Design the upper cross-member of a delivery robot's tower: 4,000 a year. It ties two side frames together and carries what lies under the cap. Datum: the robot's middle on the floor; x across, y ahead.

- Frames: outer faces at x ±172, top edge at z 928, with M4 nuts at y −94, 25 and 130, z 922.
- Cap: stands on this part at z 932, with M4 screws from above at x ±100, y −140 and 36, which end at z 928. A hand on the cap presses with 200 N.
- Small computer: M3 screws from above at x ±56, y 73 and 117.
- Depth camera, 60 g, looking ahead and down at 45°: two M3 threads 45 mm apart in its upper face, at y 223.7, z 919.5.
- Compartment below: its roof starts at z 928 at the mouth, y −206, and falls by 0.75° toward its back at y 195.
- Indoor use, hidden from view.

Everything here hangs on a flat plate between two frames, with one odd angle for the camera. Laser-cut and bent 1.5 mm sheet gives that in one piece. It is galvanised before cutting, so a hidden part needs no paint.

The two side flanges fold down outside the frames, with 344 mm between them, so the tray is lowered over the frames and screwed from the sides. They keep the tower square at its top.

At the front a 65 mm wide tongue runs past the compartment and bends down by 45°. The camera screws up against its underside, so the bend alone sets the camera's view.

Cap and computer are screwed from above, where no nut can be held from below. Their holes therefore take self-clinching nuts. If one pair of cap screws takes the whole 200 N, the bending moment is 100 N × 72 mm. Spread over the tray's 371 mm length, that makes about 52 MPa; near the screws it is higher, and is to be tested. With the load spread likewise, the plate sags at these screws by 2.9 mm if its edges can turn on the frames, and by 0.4 mm if they are held. The M4 screws end 2.5 mm below the plate. At y −140 that leaves 0.9 mm to the compartment's roof, so they may press on it. The test is to measure this too; if they touch, the plate must be stiffened.

The model, in build123d:

```python
"""Top tray. Its top face is z = 0 here, and lies at z 932 in the robot."""

import math
from build123d import *

LENGTH = 490
WALL = 3
CLEAR = {3: 3.4, 4: 4.5, 5: 5.5, 6: 6.6, 8: 9}  # ISO 273 clearance holes
CLINCH_HOLE = {3: 4.2, 4: 5.4}  # for self-clinching nuts
TOWER_INSET = 4
RECESS_Z = 890
RECESS_DEPTH = 28
CAMERA_TILT = 45
SCREEN_Y = -52
CAP_SCREWS = [(x, SCREEN_Y + y) for x in (-100, 100) for y in (-88, 88)]
LINER_Y1 = 195
FRAME_X = 172
TRAY_T, TRAY_Y0, TRAY_FLANGE, TRAY_HOLE_DROP, TRAY_HOLE_Y = 1.5, -176, 17, 10, (-94, 25, 130)
TOP_TRAY_Z = 932
SCREEN_PC_Y = 95
SCREEN_PC_HOLES = (112, 44)
DEPTH_CAMERA, DEPTH_CAMERA_HOLES = (90, 20, 20), 45
X, Y, Z = Vector(1, 0, 0), Vector(0, 1, 0), Vector(0, 0, 1)
SIDES = (1, -1)
CUT = Mode.SUBTRACT
ON_BASE = (Align.CENTER, Align.CENTER, Align.MIN)


def tan(degrees):
    return math.tan(math.radians(degrees))


def facing(point, way, across=None):
    """The place whose z axis points along way."""
    return Location(Plane(point, x_dir=across, z_dir=way))


def rounds(points, way, d, length, draft=0, mode=Mode.ADD):
    """Bosses, pins or holes that start at the points with diameter d, and widen along way by the draft."""
    with Locations(*[facing(point, way) for point in points]):
        if draft:
            Cone(d / 2, d / 2 + length * tan(draft), length, align=ON_BASE, mode=mode)
        else:
            Cylinder(d / 2, length, align=ON_BASE, mode=mode)


def grid(dx, dy, x=0, y=0):
    """The corners of a rectangle about x, y."""
    return [(x + sx * dx / 2, y + sy * dy / 2) for sy in SIDES for sx in SIDES]


def outline(corners, r=0):
    """A polygon whose corners are rounded by r, or by their own third number."""
    with BuildSketch() as shape:
        points = [corner[:2] for corner in corners]
        clockwise = sum((b[0] - a[0]) * (b[1] + a[1]) for a, b in zip(points, points[1:] + points[:1])) > 0
        Polygon(*(points[::-1] if clockwise else points), align=None)
        for corner in corners:
            if radius := (corner[2] if len(corner) > 2 else r):
                fillet(shape.vertices().sort_by_distance((*corner[:2], 0))[0], radius)
    return shape.sketch


def folded(path, t, r=None):
    """The section of a bent sheet: one face follows the path, and the metal lies to its left."""
    r, points = r or t, [Vector(*point) for point in path]
    ways = [(b - a).normalized() for a, b in zip(points, points[1:])]
    near, far = [], []
    for point, a, b in zip(points, ways[:1] + ways, ways + ways[-1:]):
        other, turn = point + Z.cross(a + b) * (t / (1 + a.dot(b))), a.cross(b).Z
        radii = (0, 0) if abs(turn) < 1e-6 else (r + t, r) if turn > 0 else (r, r + t)
        near.append((point.X, point.Y, radii[0]))
        far.append((other.X, other.Y, radii[1]))
    return outline(near + far[::-1])


RECESS_Y = LENGTH / 2 - TOWER_INSET - RECESS_DEPTH
CAMERA_WAY = Y.rotate(Axis.X, -CAMERA_TILT)
CAMERA_PLANE = Plane(Vector(0, RECESS_Y + 13, RECESS_Z + 13) - CAMERA_WAY * (WALL + 0.3), x_dir=-X, z_dir=CAMERA_WAY)
CAMERA_SCREWS = [CAMERA_PLANE.from_local_coords((s * DEPTH_CAMERA_HOLES / 2, DEPTH_CAMERA[1] / 2 + TRAY_T, -DEPTH_CAMERA[2] / 2)) for s in SIDES]


def flanged_tray(half):
    """A tray with both sides folded down, and the holes that fix it to the frames."""
    with BuildPart() as tray:
        extrude(Plane.XZ.offset(-LINER_Y1) * folded([(half, -TRAY_FLANGE), (half, 0), (-half, 0), (-half, -TRAY_FLANGE)], TRAY_T), LINER_Y1 - TRAY_Y0, dir=-Y)
        rounds([(-half, y, -TRAY_HOLE_DROP) for y in TRAY_HOLE_Y], X, CLINCH_HOLE[4] if half < FRAME_X else CLEAR[4], 2 * half, mode=CUT)
    return tray.part


tip = CAMERA_PLANE.from_local_coords((0, DEPTH_CAMERA[1] / 2 + TRAY_T, -2))
drop = TOP_TRAY_Z - tip.Z
with BuildPart() as tray:
    add(flanged_tray(FRAME_X + TRAY_T))
    extrude(Plane.YZ * folded([(tip.Y, -drop), (tip.Y - drop / tan(CAMERA_TILT), 0), (LINER_Y1, 0)], TRAY_T), DEPTH_CAMERA_HOLES / 2 + 10, both=True)
    rounds([point - Z * TOP_TRAY_Z for point in CAMERA_SCREWS], -CAMERA_PLANE.y_dir, CLEAR[3], TRAY_T, mode=CUT)
    rounds([(x, y, 0) for x, y in CAP_SCREWS], -Z, CLINCH_HOLE[4], TRAY_T, mode=CUT)
    rounds([(x, y, 0) for x, y in grid(*SCREEN_PC_HOLES, 0, SCREEN_PC_Y)], -Z, CLINCH_HOLE[3], TRAY_T, mode=CUT)

result = tray.part
```
